A small servo motor in a robot arm hangs its pulley down into a belt, and moves sideways to tension it. This part mounts the motor. Origin: motor axis, on the posts' tops; mm.
- Motor: stands on top, 40 square, pilot 30 x 2.5, two M4 screws on 46 at 135° and 315°, entering from above and reaching 5 below its flange.
- Posts: M4 threads at (−19.2, −24.9), (22.8, −22.9) and (−7.7, 25.6).
- Travel: ±2, along a line 14° anticlockwise from x.
- Pulley: 20 across, its hub reaching the posts' level.
- Neighbours: another motor's flat side at x −24.2, above y −6; a round bracket, 55 by 53, about (17.8, 49.3), its length and its own ±2 travel lying 14° clockwise from x.
- Belt tension 75 N; motor torque 1 N m peak.
- 1,000 a year.

All the interfaces lie in one plane, so a flat plate does it: 4.76 mm DC01, laser cut, with two holes then tapped. Steel suits the short threads. The motor's screws reach 5 mm in, and the plate gives them nearly seven turns of M4.

The middle hole is 30.2 mm. It centres the motor's pilot, and the shaft goes down through it to the pulley.

Three slots, 4.5 mm wide with 4 mm between end centres, all lie 14° off x, in line with the belt. The motor can be drawn back without turning, then clamped by three screws.

The outline follows the neighbours. Its left edge stands 3.5 mm off the other motor and still clears it by 1.5 mm at the end of travel. At the upper right it steps back from the round bracket, and only a rounded lobe goes up to the third post. That post's slot is open to the right. With a 2 mm wall round its end, and the bracket drawn fully left, the lobe would hit after 0.7 mm of the motor's 2 mm to the right, the way that slackens the belt. A thinner wall is no cure: at the end of both travels there is only 1.2 mm between the slot's end and the bracket, for wall and gap together. Cut back through the slot, the lobe clears the bracket by 1.1 mm there, so either belt can be tensioned first. With the motor drawn fully left, the plate still reaches nearly 1 mm past the screw's middle on both sides of the slot, so the head sits flat. The posts stand on both sides of the motor axis, so the belt's pull can't tip the plate.

CAD program (CadQuery, mm):

```python
"""J4 motor plate. Origin on the motor's axis."""

import math
import cadquery as cq

OUTER = 175
CLEAR = {3: 3.4, 4: 4.5, 5: 5.5, 8: 9}
PLATE = 4.76
PULLEY_KEY = (3, 16, 1.8, 0.2)
MOTOR_100 = dict(frame=40, flange=5, body=48, encoder=20, pilot=(30, 2.5), pcd=46, shaft=(8, 25), rotor=(20, 30), key=(PULLEY_KEY, 9), thread=(3, 8))
MOTOR_BRAKED = dict(MOTOR_100, body=76, key=None, thread=None)
HTD_3M = dict(name="3M", pitch=3, land=0.381, back=0.8, height=1.22, tip=0.87, root=0.3, room=0.06, flange=1.6)
HTD_5M = dict(name="5M", pitch=5, land=0.572, back=1.17, height=2.06, tip=1.49, root=0.43, room=0.1, flange=2.5)
FIRST_BELT = dict(HTD_3M, small=18, large=66, teeth=79, width=15, z=262.5, heading=194)  # this motor's belt: pulls 96 N at the joint's peak torque, and bears 135
SECOND_BELT = dict(HTD_5M, small=15, large=42, teeth=59, width=15, z=280, heading=189)  # the next belt, on to the joint: pulls 254 N then, and bears 270
J4_POSTS = [(35, -48.5), (77, -46.5), (46.5, 2)]
SLIDE = 4
J4_PLATE = [(28, -54), (84, -52), (84, -41), (75, -35), (75, -4), (50.9, -3.5), (48.3, 7), (33.5, 3.3), (33.5, -40), (28, -44)]  # the third post's slot runs out on the right, to clear the round bracket


def polar(r, degrees, about=(0, 0)):
    return about[0] + r * math.cos(math.radians(degrees)), about[1] + r * math.sin(math.radians(degrees))


def circle_of(pcd, count, start=0):
    return [polar(pcd / 2, start + 360 * k / count) for k in range(count)]


def pitch_r(belt, pulley):
    return belt[pulley] * belt["pitch"] / (2 * math.pi)


def belt_span(belt):
    """Distance between the pulleys for the belt's number of teeth."""
    r1, r2, length = pitch_r(belt, "small"), pitch_r(belt, "large"), belt["teeth"] * belt["pitch"]
    span = length / 3
    for _ in range(30):
        a = math.asin((r2 - r1) / span)
        span = (length - r1 * (math.pi - 2 * a) - r2 * (math.pi + 2 * a)) / (2 * math.cos(a))
    return span


QUILL = (OUTER, 0)
COUNTER_AT = polar(belt_span(SECOND_BELT), SECOND_BELT["heading"], QUILL)
J4_AT = polar(belt_span(FIRST_BELT), FIRST_BELT["heading"], COUNTER_AT)
MOTOR_100_SCREWS = circle_of(MOTOR_100["pcd"], 2, 135)


def about(at, points):
    return [(x - at[0], y - at[1]) for x, y in points]


plate = (
    cq.Workplane("XY")
    .polyline(about(J4_AT, J4_PLATE))
    .close()
    .extrude(PLATE)
    .edges("|Z")
    .fillet(2.5)
)

# Slots for M4 screws
slots = (
    cq.Workplane("XY")
    .pushPoints(about(J4_AT, J4_POSTS))
    .slot2D(SLIDE + CLEAR[4], CLEAR[4], FIRST_BELT["heading"])
    .extrude(PLATE)
)

result = (
    plate.cut(slots)
    .faces(">Z")
    .workplane(origin=(0, 0, PLATE))
    .pushPoints([(0, 0)])
    .hole(MOTOR_BRAKED["pilot"][0] + 0.2)
    .pushPoints(MOTOR_100_SCREWS)
    .hole(4)
)
```
